- End tank of a diesel's charge-air cooler. It collects the cooled air at 2 bar and sends it to the engine.
- Datum: the fan's axis for height and distance to the left, the cooler's fan-side face for depth.
- Core: an aluminium end plate 316 mm left, from 502 below to 654 above, depth -1 to 64. Its tubes open at depths 7 to 53, up to 486 above and below.
- Outlet: an aluminium hose neck of 75 mm, pointing at the engine, 361 left and 590 above. Its spigot is 70.8 mm across and 7 long. The fan shroud reaches 504 above.
- Hanging: two M8 bolts, 420 above and below, depth 30. Their 24 mm rubber bushes seat 406 left. The bolts enter 12 mm and carry half of a 21 kg cooler.
- The radiator starts at depth 66.
- Yearly need: 1,000.

The tank is a trough over the tube ends, with a round port and two threaded seats. At 1,000 a year a die of this length would not pay, so it is sand cast. A356 fills thin walls and can be welded to the aluminium core.

The rim is 1,150 × 60 mm, which leaves about 50 mm inside for the 46 mm tube openings. It runs some 160 mm above the top tube so that the outlet clears the shroud. Walls are 5 mm: over 83 mm of height, 2 bar gives about 0.2 × 83² / (2 × 5²) = 28 MPa.

The walls have 2 degrees of draft. The port's seat runs down to the rim, so the pattern draws without a loose piece.

Rim, port seat and bolt pads are milled, and the port is bored to 71 mm for the neck. Bosses inside make the metal 28 mm thick under the pads. The M8 threads end blind after 16 mm, and no air leaks along them.

CAD program (build123d, mm):

```python
"""Charge tank left.

The origin is the middle of the milled rim: 316 left of the fan's axis, 75 above it, at depth 30.
X points up, Y away from the engine, Z to the left, away from the core.
The tank is built as its right-hand twin, whose X points down and Z to the right, and mirrored at the end.
"""

import math
from dataclasses import dataclass
from build123d import *

LEFT, RIGHT = -1, 1
SIDES = (LEFT, RIGHT)
BRACKET_T = 3
COOLER_Y = 2570
FAN_Z = 830
PACK_X, CORE_Z = 410, 500
BUSH_T = 4
SLEEVE_WASHER = 2
COOLER_X, BUSH_L = PACK_X - BUSH_T, 2 * BUSH_T + BRACKET_T
CHARGE_CORE_X = 316
CHARGE_DEPTH = 60
TANK_WALL, TANK_DRAFT, TANK_STOCK, TANK_PAD, TANK_SEAT, TANK_BLEND = 5, 2, 4, 2, 3, 3
CHARGE_TANK = (1150, CHARGE_DEPTH, COOLER_X - CHARGE_CORE_X - TANK_PAD)
LUG_W, LUG_H, CHARGE_BOLT_Z = 24, 34, 420
NECK_STEP = 2
CHARGE_D = 75
CHARGE_X = 361
CHARGE_Z = 1420
X, Y, Z = Vector(1, 0, 0), Vector(0, 1, 0), Vector(0, 0, 1)
WAY = {"x": X, "y": Y, "z": Z}
CUT = Mode.SUBTRACT


def cos(degrees):
    return math.cos(math.radians(degrees))


def tan(degrees):
    return math.tan(math.radians(degrees))


def spot(at, *point):
    """A point of the frame at, in the product's frame."""
    return (at * Pos(*point)).position


def heading(at, way):
    return spot(at, *way) - at.position


def facing(point, way):
    return Plane(origin=point, z_dir=way).location


def outline(points):
    """Sketch of a closed outline; a third number rounds that corner."""
    with BuildSketch() as sketch:
        Polygon(*[p[:2] for p in points], align=None)
        for p in points:
            if len(p) > 2 and p[2]:
                fillet(sketch.vertices().sort_by_distance((*p[:2], 0))[0], p[2])
    return sketch.sketch


def oblong(u0, u1, v0, v1, r=0):
    return [(u0, v0, r), (u1, v0, r), (u1, v1, r), (u0, v1, r)]


def prism(axis, start, end, section, mode=Mode.ADD, at=(Location(),)):
    """Extrudes a section, or a pattern of it, along an axis. Its coordinates are y, z for x; x, z for y; x, y for z."""
    plane = {"x": Plane.YZ.offset(start), "y": Plane.XZ.offset(-start), "z": Plane.XY.offset(start)}[axis]
    sketch = outline(section) if isinstance(section, list) else section
    places = [place if isinstance(place, Location) else Pos(*place) for place in at]
    extrude([plane.location * place * face for place in places for face in sketch.faces()], amount=end - start, dir=WAY[axis], mode=mode)


def block(x0, x1, y0, y1, z0, z1, mode=Mode.ADD):
    with Locations(((x0 + x1) / 2, (y0 + y1) / 2, (z0 + z1) / 2)):
        Box(abs(x1 - x0), abs(y1 - y0), abs(z1 - z0), mode=mode)


def disc(d, bore=0):
    with BuildSketch() as sketch:
        Circle(d / 2)
        if bore:
            Circle(bore / 2, mode=CUT)
    return sketch.sketch


def drafted(z, height, section, angle, mode=Mode.ADD, at=((0, 0),)):
    """Extrudes a section from the level z so that it narrows on its way, down if height is negative."""
    sketch = outline(section) if isinstance(section, list) else section
    for x, y in at:
        extrude(Pos(x, y, z) * sketch, amount=height, taper=angle, mode=mode)


def holes(axis, start, end, d, at=((0, 0),)):
    prism(axis, start, end, disc(d), CUT, at)


def turned(profile, origin=(0, 0, 0), way=Z, mode=Mode.ADD):
    """Revolves a profile of (radius, length) about an axis."""
    revolve(facing(origin, way) * (Plane.XZ * outline(profile)), Axis(origin, way), mode=mode)


PACK_AT = Pos(0, COOLER_Y, FAN_Z)
CHARGE_TANK_Z = CHARGE_TANK[0] / 2 - CORE_Z
CHARGE_TANK_AT = {side: PACK_AT * Pos(side * CHARGE_CORE_X, CHARGE_DEPTH / 2, CHARGE_TANK_Z) * Rot(0, 90 * side, 0) for side in SIDES}
CHARGE_PORT = (FAN_Z + CHARGE_TANK_Z - CHARGE_Z, CHARGE_X - CHARGE_CORE_X, CHARGE_D)
CHARGE_PADS = [(CHARGE_TANK_Z + z, 26) for z in (-CHARGE_BOLT_Z, CHARGE_BOLT_Z)]
CLEARANCE = {3: 3.4, 4: 4.5, 5: 5.5, 6: 6.6, 8: 9, 10: 11, 12: 13.5}
RIVET_PLAY = 0.3  # as cut; the powder coat takes half of it
CLINCH = {4: (5.4, 7.9, 2), 5: (6.4, 8.7, 2), 6: (8.7, 11, 4)}  # shank, body, height


@dataclass
class Fix:
    """A pattern of like screws or rivets, given in the frame at: the points under their heads, the way the heads face,
    the thickness that they clamp, and the depth of the thread, or of the sheet that carries their clinch nuts."""
    screw: str
    at: Location
    points: list
    way: Vector
    grip: float
    into: float = 0
    nut: str = ""

    def __post_init__(self):
        self.d, self.length = map(int, self.screw.split()[-1].lstrip("M").split("x"))
        self.places = [self.at * facing(p, self.way) for p in self.points]
        self.out = heading(self.at, self.way)


def drill(at, *fixes):
    """The holes of these fastenings, in a piece that stands at at."""
    bores = []
    for fix in fixes:
        steps = [(fix.d + RIVET_PLAY if "Rivet" in fix.screw else CLEARANCE[fix.d], 0, fix.grip)]
        if fix.into:
            steps.append((CLINCH[fix.d][0] if fix.nut == "Clinch nut" else fix.d, fix.grip, fix.grip + fix.into))
        with BuildPart() as bore:
            turned([(0, 0), *[(d / 2, -z) for d, *span in steps for z in span], (0, -fix.grip - fix.into)])
        bores += [at.inverse() * place * bore.solid() for place in fix.places]
    add(bores, mode=CUT)


def by_side(fix):
    return {side: fix(side) for side in SIDES}


CHARGE_BOLTS = by_side(lambda s: Fix("Bolt M8x25", PACK_AT, [(s * (COOLER_X + BUSH_L + SLEEVE_WASHER), CHARGE_DEPTH / 2, z) for z in (-CHARGE_BOLT_Z, CHARGE_BOLT_Z)], X * s, BUSH_L + SLEEVE_WASHER, 16))


def trough(size, inset=0):
    """A tank's outside, or with inset the room in it, down to the parting under its rim."""
    x, y, height = size[0] / 2 - inset, size[1] / 2 - inset, size[2] - inset
    with BuildPart() as p:
        drafted(-TANK_STOCK, height + TANK_STOCK, oblong(-x, x, -y, y), TANK_DRAFT)
        fillet([edge for edge in p.edges() if edge.center().Z > 0], 9 - inset)
    return p.part


def port_pad(port):
    """Outline of the seat round a port; it runs down to the parting, so that the pattern draws."""
    x, z, d = port
    r, height = d / 2 + 4.5, z + TANK_STOCK
    foot = r / cos(TANK_DRAFT) + height * tan(TANK_DRAFT)
    with BuildSketch() as sketch:
        with BuildLine():
            crown = CenterArc((x, height), r, TANK_DRAFT, 180 - 2 * TANK_DRAFT)
            Polyline(crown @ 1, (x - foot, 0), (x + foot, 0), crown @ 0)
        make_face()
    return sketch.sketch


def blend(casting):
    """Rounds the inside corner between the last feature and the wall that it stands on."""
    fillet([edge for edge in casting.edges(Select.NEW) if edge.center().Z > 0], TANK_BLEND)


def tank_casting(size, ports, pads=(), lugs=False, bosses=0):
    """A tank as it is cast: seats for ports on its side, pads on its crown with bosses under them, a lug at each end."""
    length, width, height = size
    seat = Pos(0, -width / 2 - TANK_SEAT - TANK_STOCK, -TANK_STOCK) * Rot(90 - TANK_DRAFT / 2, 0, 0)
    with BuildPart() as p:
        add(trough(size))
        for port in ports:
            extrude(seat * port_pad(port), amount=20, dir=Y)
            blend(p)
        for x, d in pads:
            drafted(height - TANK_WALL, TANK_WALL + TANK_PAD + TANK_STOCK, disc(d), TANK_DRAFT, at=[(x, 0)])
            blend(p)
        if lugs:
            drafted(-TANK_STOCK, LUG_H + TANK_STOCK, oblong(-COOLER_X - TANK_STOCK, COOLER_X + TANK_STOCK, -LUG_W / 2, LUG_W / 2, 3), TANK_DRAFT)
            blend(p)
        add(trough(size, TANK_WALL), mode=CUT)
        for x, d in pads if bosses else ():
            turned([(0, 1), (d / 2 + 3, 1), (d / 2 + 3, 0), (d / 2 - 2, 0, 4), (d / 2 - 3, -bosses, 4), (0, -bosses)], (x, 0, height - TANK_WALL))
    return p.part


def charge_tank_casting():
    return tank_casting(CHARGE_TANK, [CHARGE_PORT], CHARGE_PADS, bosses=21)


def machine_tank(size, reach, port):
    """Takes the stock off rim, seats, pads and lugs, and bores the port for its neck."""
    (_, width, height), (x, z, d) = size, port
    block(-reach, reach, -width / 2 - TANK_SEAT, width, 0, height + TANK_PAD, Mode.INTERSECT)
    holes("y", -width, 14 - width / 2, d - 2 * NECK_STEP, [(x, z)])


def make_charge_tank_right():
    with BuildPart() as p:
        add(charge_tank_casting())
        machine_tank(CHARGE_TANK, CHARGE_TANK[0], CHARGE_PORT)
        drill(CHARGE_TANK_AT[RIGHT], CHARGE_BOLTS[RIGHT])
    return p.part


part = make_charge_tank_right()

with BuildPart() as p:
    mirror(part, about=Plane.YZ)

result = p.part
```
